This side wall closes the body of a small test rover and ties its deck, end panels and floors together. With x rearward from mid-wheelbase and z up from the ground, it meets the deck at z 202 (M3 at x −200, −85, 7, 130, 196), under a rib from y 84 to 90. The front floor lies at z 108.6 up to x −21 (M3 at −166, −100, −34), and the rear floor at z 137 up to x 205 (M3 at 0, 95, 188). The nose panel leans 30° back from (−234, 202), with M3 at 18, 55 and 92 mm down the slope; the tail leans from (230, 202) to (205, 158), with M3 at 16 and 40. Two motor leads pass at (−70, 163) and (86, 156), in 9 mm grommets made for 1.5 mm plate. Trays inside reach y 83. It must be light; six a year.

Sixteen M3 threads enter this wall through its edges, which rules out thin sheet with bent flanges: every flange would need its own nuts. I mill it from 6061, 6 mm thick like the rib above it, which leaves 1.5 mm of metal on each side of a thread.

The middle doesn't need that thickness. Three pockets from the inside leave a 1.5 mm outer skin, just what the grommets grip, and take about 250 g off some 530 g. The rim around them is 11 mm wide: a blind M3 hole is drilled 8 mm deep, so 3 mm remains behind it. Two ribs, 4 mm wide, divide the pockets at x −112 and 131. Pocket corners have a 6.5 mm radius, so a stout cutter can clear them.

The outer face stays flat apart from the two lead holes.

The part in CadQuery (millimetres):

```python
"""Right wall, drawn lying flat: x is the rover's x, and y is its height z above the ground.
z = 0 is the inner face, at the rover's y 84; the outer face, at y 90, is z = -6."""

from math import cos, radians, sin, tan
import cadquery as cq

PITCH = {2: 0.4, 2.5: 0.45, 3: 0.5, 4: 0.7}
TAP_DEPTH = 7  # blind M3 threads
DECK_Z = 210
DECK_T = 8
RIB_Z = DECK_Z - DECK_T
WALL_T = 6
SLOPE = 30
WALL_SKIN, WALL_RIM, WALL_RIBS = 1.5, 11, (-112, 131)
NOSE_X, STEP_X, TAIL_X, LOW_Z, BELLY_Z, KINK_Z = -234, -21, 205, 108.6, 137, 158
BELLY_R = 4
NOSE_L, TAIL_L = (RIB_Z - LOW_Z) / cos(radians(SLOPE)), (RIB_Z - KINK_Z) / cos(radians(SLOPE))
CHIN_X, TAIL_TOP_X = NOSE_X + NOSE_L * sin(radians(SLOPE)), TAIL_X + TAIL_L * sin(radians(SLOPE))
WALL_SCREWS, NOSE_SCREWS, TAIL_SCREWS = (-200, -85, 7, 130, 196), (18, 55, 92), (16, 40)
FLOOR_SCREWS, BELLY_SCREWS = (-166, -100, -34), (0, 95, 188)
MOTOR_GROMMETS = [(-70, 163), (86, 156)]
GROMMET_D = 9


def bore(plane, d, depth):
    return cq.Workplane(plane).circle(d / 2).extrude(-depth)


def tap_drill(d, depth):
    """Diameter and depth of the core hole under a blind thread."""
    return round(d - PITCH[d], 2), depth + 2 * PITCH[d]


def down_slope(top_x, way, distance):
    """A point (x, z) on the nose's (1) or the tail's (-1) sloping edge."""
    return top_x + way * distance * sin(radians(SLOPE)), RIB_Z - distance * cos(radians(SLOPE))


def wall_outline():
    return [(NOSE_X, RIB_Z), (CHIN_X, LOW_Z), (STEP_X, LOW_Z), (STEP_X, BELLY_Z), (TAIL_X, BELLY_Z), (TAIL_X, KINK_Z), (TAIL_TOP_X, RIB_Z)]


def wall_pockets():
    top, low, high, inset = RIB_Z - WALL_RIM, LOW_Z + WALL_RIM, BELLY_Z + WALL_RIM, WALL_RIM / cos(radians(SLOPE))
    nose = lambda z: NOSE_X + (RIB_Z - z) * tan(radians(SLOPE)) + inset
    tail = lambda z: TAIL_TOP_X - (RIB_Z - z) * tan(radians(SLOPE)) - inset
    a, b = WALL_RIBS
    return ([(nose(top), top), (nose(low), low), (a - 2, low), (a - 2, top)],
            [(a + 2, top), (a + 2, low), (STEP_X - WALL_RIM, low), (STEP_X - WALL_RIM, high), (b - 2, high), (b - 2, top)],
            [(b + 2, top), (b + 2, high), (tail(high), high), (tail(top), top)])


NOSE_OUT = (-cos(radians(SLOPE)), -sin(radians(SLOPE)))
TAIL_OUT = (cos(radians(SLOPE)), -sin(radians(SLOPE)))
WALL_THREADS = [*[((x, RIB_Z), (0, 1)) for x in WALL_SCREWS], *[((x, LOW_Z), (0, -1)) for x in FLOOR_SCREWS], *[((x, BELLY_Z), (0, -1)) for x in BELLY_SCREWS],
                *[(down_slope(NOSE_X, 1, s), NOSE_OUT) for s in NOSE_SCREWS], *[(down_slope(TAIL_TOP_X, -1, s), TAIL_OUT) for s in TAIL_SCREWS]]

wall = (
    cq.Workplane("XY")
    .polyline(wall_outline()).close()
    .extrude(-WALL_T)
    .edges("|Z and >Y").fillet(1)
    .edges(cq.selectors.NearestToPointSelector((TAIL_X, KINK_Z, -WALL_T / 2))).fillet(8)
    # the two upright edges at the belly's ends
    .edges(cq.selectors.BoxSelector((STEP_X - 1, BELLY_Z - 1, -WALL_T / 2 - 1), (TAIL_X + 1, BELLY_Z + 1, -WALL_T / 2 + 1)))
    .fillet(BELLY_R + 0.5)
)

for corners in wall_pockets():
    pocket = cq.Workplane("XY").polyline(corners).close().extrude(-(WALL_T - WALL_SKIN))
    wall = wall.cut(pocket.edges("|Z").fillet(6.5))

wall = wall.cut(cq.Workplane("XY").pushPoints(MOTOR_GROMMETS).circle(GROMMET_D / 2).extrude(-WALL_T))

for at, out in WALL_THREADS:
    plane = cq.Plane(origin=(*at, -WALL_T / 2), normal=(*out, 0))
    wall = wall.cut(bore(plane, 3, TAP_DEPTH)).cut(bore(plane, *tap_drill(3, TAP_DEPTH)))

result = wall
```
